- Carries one drone motor above its arm tube and joins the pod's two shells at the tip. 240 a year.
- Datum: motor axis; u outward along the tube, v across, mm.
- Below: two tube clamps at u = ±39, their flat tops 17.5 above the tube's axis, each taking M3 at v = ±17.
- Above: motor base 49 across, with four hollows of 9 radius in its rim, centred 24.5 out at 45° to u, and M3 threads at 12.5 from the axis on both u and v. The shaft's end needs 11 clear.
- Motor leads come down at (-17.3,17.3) through a rubber grommet made for a 12 mm hole and a 2 mm panel.
- The tube has a hole in its top at u = 32. An M3 screw from above must be held there, to fix the tube's angle.
- Pod screws, M3, at (50,±22), clamp shells above and below.
- The pod leaves 30 each side up to u = 25, then 27 as far as u = 60.
- Thrust 27 N upward, torque 0.55 N m, outdoors.

A flat plate does all of this, so I laser cut it from 6061-T6, tumble it and anodise it. The grommet asks for 2 mm.

That is ample. Thrust at the middle of a 78 mm span gives 27 x 78/4 = 527 N mm. Across the motor's axis 37 mm of width is left between holes, a modulus of 25 mm³, so the stress is 21 MPa. Stiffness matters more, as the motor should stay square to the arm.

The plate is 56 mm wide under the motor and narrows to 44 at the clamps. Two lugs reach out to the pod screws, with the metal between them cut away.

A 12 mm hole clears the shaft. The lead hole is repeated at all four corners, which lightens the plate and keeps it symmetrical. At u = 32 a 4.2 mm hole takes a pressed-in M3 nut, because 2 mm of aluminium is too thin for a lasting thread. That nut also settles the alloy. 7075-T6 is stronger but too hard for it: it is about 87 HRB, and a common steel press-in nut wants 80 at most to grip. 6061-T6 is about 60 HRB, is as stiff and yields at some 275 MPa against the 21 here.

The model, in CadQuery:

```python
"""Motor plate."""

import cadquery as cq

M3_CLEAR = 3.4
CLINCH_HOLE = 4.2  # for a pressed-in steel nut, which grips in 6061-T6 but not in 7075-T6
SADDLE_BOLTS = 34
U_SADDLES, U_LOCATOR = (-39, 39), 32
TIP_SCREW = (50, 22)
MOTOR_PLATE, MOTOR_PLATE_HALF, MOTOR_PLATE_R, MOTOR_RELIEF = 2, 22, 28, 12
LEAD_HOLE_AT = (-17.3, 17.3)
LEAD_HOLE = 12
MOTOR_BOLTS = 25


def flipped(points):
    return [(-x, y) for x, y in points]


POD_BOLTS = [(u, v * SADDLE_BOLTS / 2) for u in U_SADDLES for v in (-1, 1)]


def pair(place):
    return [place, (place[0], -place[1])]


side = [(U_SADDLES[0] - 5, MOTOR_PLATE_HALF), (-31, MOTOR_PLATE_HALF), (-22, MOTOR_PLATE_R), (20, MOTOR_PLATE_R), (29, MOTOR_PLATE_HALF),
        (U_SADDLES[1] - 2, MOTOR_PLATE_HALF), (TIP_SCREW[0] - 5, TIP_SCREW[1] + 4), (TIP_SCREW[0] + 4.5, TIP_SCREW[1] + 4), (TIP_SCREW[0] + 4.5, 15), (U_SADDLES[1] + 4, 9)]
plate = (
    cq.Workplane("XY")
    .polyline([*side, *((u, -v) for u, v in side[::-1])])
    .close()
    .extrude(MOTOR_PLATE)
    .edges("|Z")
    .fillet(3)
)
plate = (
    plate.faces(">Z")
    .workplane(origin=(0, 0, 0))
    .hole(MOTOR_RELIEF)
    .pushPoints([*pair(LEAD_HOLE_AT), *flipped(pair(LEAD_HOLE_AT))])
    .hole(LEAD_HOLE)
    .pushPoints([*POD_BOLTS, *pair(TIP_SCREW)])
    .hole(M3_CLEAR)
    .pushPoints([(U_LOCATOR, 0)])
    .hole(CLINCH_HOLE)
)
# Four holes on a circle, two on each axis.
plate = (
    plate.faces(">Z")
    .workplane(origin=(0, 0, 0))
    .polarArray(MOTOR_BOLTS / 2, 0, 360, 4)
    .hole(M3_CLEAR)
)

result = plate
```
